Light travels round a plate reader in quartz fibre guides. Wherever a guide meets the optics, a small mount must hold its end on the axis of a lens.

- The mount screws into M20 x 1 holes in walls 8 to 13 mm thick. Moving parts, a window or another tube lie directly behind, so nothing may stand out there.
- Lens: plano-convex, 15 mm across, up to 5.4 mm thick, bonded in, flat side toward the fibre.
- The fibre's end belongs 17.5 mm behind the lens's flat side, near its focus; at one of the four places, 1.6 mm further.
- Guide end: a plain 8 mm ferrule that projects 7 mm from a 10 mm collar. Users never remove it, but a fitter must be able to, with hand tools.
- At most 35 mm may stand out in front of the wall.
- Stray light must be absorbed. One of the four places faces a 75 W halogen lamp.
- Four per instrument, 1,600 a year.

Lens, fibre and thread have to be concentric, which turning gives directly. The mount is 6061-T6, which stands the lamp's warmth, and is anodised black inside and out.

The threaded end is 6 mm long, so it stays inside even the 8 mm wall. The lens sits within it, in a 15.1 mm seat 5.5 mm deep, and a 5.4 mm lens does not stand out. A relief behind the thread lets the 24 mm body seat flat on the wall.

The body's length follows from the focus. The lens's flat side rests 0.5 mm inside the wall face. Adding 17.5 mm to the fibre and 7 mm of ferrule puts the collar's stop at 24 mm. The collar rests on that end face, so the distance needs no adjusting; at the one place that asks 1.6 mm more, a washer goes between.

The ferrule's bore is 8.05 mm over 8 mm, and an M3 set screw 4 mm from the end holds it. Between lens and ferrule the bore is 13 mm, a shoulder for the lens and a clear way for the light.

The model, in build123d:

```python
"""Lens port. Holds a lens in front of a light guide, whose end is pushed in and held by a set screw."""

from build123d import *

SLIP = 0.05
TUBE_D = 24
SPIGOT = 6
PORT_L = 24
LENS_D = 15
BORE = 13
LENS_SEAT = 5.5
FERRULE_D = 8
PORT_END = 8
Y = Vector(0, 1, 0)
Z = Vector(0, 0, 1)


def at(x, y, z, way=Z):
    return Plane((x, y, z), z_dir=way).location


FERRULE_SET = at(0, -TUBE_D / 2, -4, -Y)


def drill(places, d, depth=10):
    with Locations(*places):
        Hole(d / 2, depth)


def lathe(points):
    """A body turned about z from (radius, z) points."""
    return Solid.revolve(Face(Wire.make_polygon([(r, 0, z) for r, z in points])), 360, Axis.Z)


def spigot(seat):
    """The M20 x 1 end, with its relief and lens seat, from the bore outward."""
    r = LENS_D / 2 + 0.05
    return [(BORE / 2, seat - SPIGOT), (r, seat - SPIGOT), (r, -SPIGOT), (9.4, -SPIGOT), (10, 0.6 - SPIGOT), (10, -2), (9.3, -2), (9.3, 0), (TUBE_D / 2, 0)]


r, bore = TUBE_D / 2, (FERRULE_D + SLIP) / 2
with BuildPart() as port:
    add(lathe([*spigot(LENS_SEAT), (r, PORT_L - 0.5), (r - 0.5, PORT_L), (bore, PORT_L), (bore, PORT_L - PORT_END), (BORE / 2, PORT_L - PORT_END)]))
    drill([Pos(0, 0, PORT_L) * FERRULE_SET], 3)

result = port.part
```
